This is the lower half of a three-spindle boring head, closed by a cover above. Its joint face and the middle spindle's axis are the datum. The outer spindles stand 6.05 mm forward and 24 mm to each side. Gears up to 28.5 mm across turn between 10 and 25 mm below the joint, with 280 N at the teeth. Below them, sealed 22 x 6 mm ball bearings have their upper faces at 35 mm; the cover's bearings take the thrust, so these must not be clamped. Chucks 18 mm across turn directly beneath them. The cover is 92 mm round, cut flat 34 mm forward. It brings four M5 screws on a 39.5 mm radius, 30 degrees from the rear and 49 from the front on each side, and two 4 mm dowels, 25 mm before and behind the axis. The case must hold grease, take an M6 nipple and an M6 relief valve, and keep out dust. 1,000 a year.

The gears' centre distance depends on three bores lying true to each other and to the dowels. I mill the case from solid 6061 aluminium and cut bores, gear room and dowel holes from the joint face in one set-up.

The gear room is three overlapping circles of 15.5 mm radius, 35 mm deep, which clear the largest gear by 1.25 mm. The bearing bores are 22.01 mm, so the outer rings slide in by hand. They go 0.3 mm deeper than the bearings need, so the cover's screws cannot clamp them.

The floor is open to 19 mm. That leaves a ledge under each outer ring and a 0.5 mm gap round the chuck, which hinders dust.

The case is 50 mm high, and its lower 26 mm is cut back at the rear. The nipple's thread enters from the side and the valve's from the front flat, both 12 mm below the joint and both breaking into the gear room. The outside is powder coated, with the fits masked.

The model, in OpenSCAD:

```openscad
// Gear case.

$fn = 96;

MODULE = 1.5;
CUP_TEETH = 17;
DRILL_TEETH = 16;
GEAR_W = 15;
DRILL_Y = 24;
DRILL_X = -sqrt(pow(MODULE * (CUP_TEETH + DRILL_TEETH) / 2, 2) - pow(DRILL_Y, 2));
SPINDLES = [[0, 0], [DRILL_X, -DRILL_Y], [DRILL_X, DRILL_Y]];
HEAD_D = 92;
HEAD_FLAT = -34;
HEAD_SCREW_R = 39.5;
HEAD_TAP = 13;
FRONT_SCREWS = [for (s = [-1, 1]) HEAD_SCREW_R * [cos(131), s * sin(131)]];
REAR_SCREWS = [for (s = [-1, 1]) HEAD_SCREW_R * [cos(30), s * sin(30)]];
DOWELS = [[-25, 0], [25, 0]];
DOWEL_DEPTH = 11.5;
DOWEL_PRESS = 3.98;
CASE_H = 50;
CASE_STEP_X = 20;
CASE_STEP_H = 26;
GEAR_ROOM = 15.5;
LIP_D = 19;
// the relief valve is in the front flat; the nipple is on the far side, clear for the gun
VALVE_Y = -21;
NIPPLE_DROP = 12;
BEARING_W = 6;
HOUSING_D = 22.01;
SPACER_L = 10;
POCKET_H = 2 * SPACER_L + GEAR_W;
END_FLOAT = 0.3;  // under the lower bearings, so that the case's screws cannot clamp them
eps = 0.01;

// A body of revolution about Z through [radius, z] corners.
module turned(points) {
    rotate_extrude() polygon(points);
}

// The room of a blind hole below z = 0, with the drill's point.
module drilled(d, depth) {
    turned([[0, eps], [d / 2, eps], [d / 2, -depth], [0, -depth - 0.18 * d]]);
}

// The room of a blind thread below z = 0.
module tapped(d, core, depth, drill_depth) {
    turned([
        [0, eps],
        [d / 2, eps],
        [d / 2, -depth],
        [core / 2, -depth],
        [core / 2, -drill_depth],
        [0, -drill_depth - 0.18 * core],
    ]);
}

// The gear room, bearing housing and lip of one spindle.
module spindle_bore() {
    housing_depth = POCKET_H + BEARING_W + END_FLOAT;
    turned([
        [0, eps],
        [GEAR_ROOM, eps],
        [GEAR_ROOM, -POCKET_H],
        [HOUSING_D / 2, -POCKET_H],
        [HOUSING_D / 2, -housing_depth],
        [LIP_D / 2, -housing_depth],
        [LIP_D / 2, -CASE_H - 1],
        [0, -CASE_H - 1],
    ]);
}

module front() {
    translate([HEAD_FLAT - HEAD_D / 2, 0, 0])
        cube([HEAD_D, 2 * HEAD_D, 3 * CASE_H], center = true);
}

module step() {
    translate([CASE_STEP_X, -HEAD_D, -CASE_H - 1])
        cube([HEAD_D, 2 * HEAD_D, CASE_STEP_H + 1]);
}

module valve() {
    translate([HEAD_FLAT, VALVE_Y, -NIPPLE_DROP])
        rotate([0, -90, 0])
            tapped(6, 5, 8, 16);
}

module nipple() {
    translate([0, HEAD_D / 2 + eps, -NIPPLE_DROP])
        rotate([90, 0, 0])
            cylinder(d = 6, h = 11 + eps);
}

difference() {
    translate([0, 0, -CASE_H]) cylinder(d = HEAD_D, h = CASE_H, $fn = 256);
    front();
    step();

    for (p = SPINDLES)
        translate(p) spindle_bore();
    for (p = concat(FRONT_SCREWS, REAR_SCREWS))
        translate(p) tapped(5, 4.2, HEAD_TAP, HEAD_TAP + 3);
    for (p = DOWELS)
        translate(p) drilled(DOWEL_PRESS, DOWEL_DEPTH);

    valve();
    nipple();
}
```
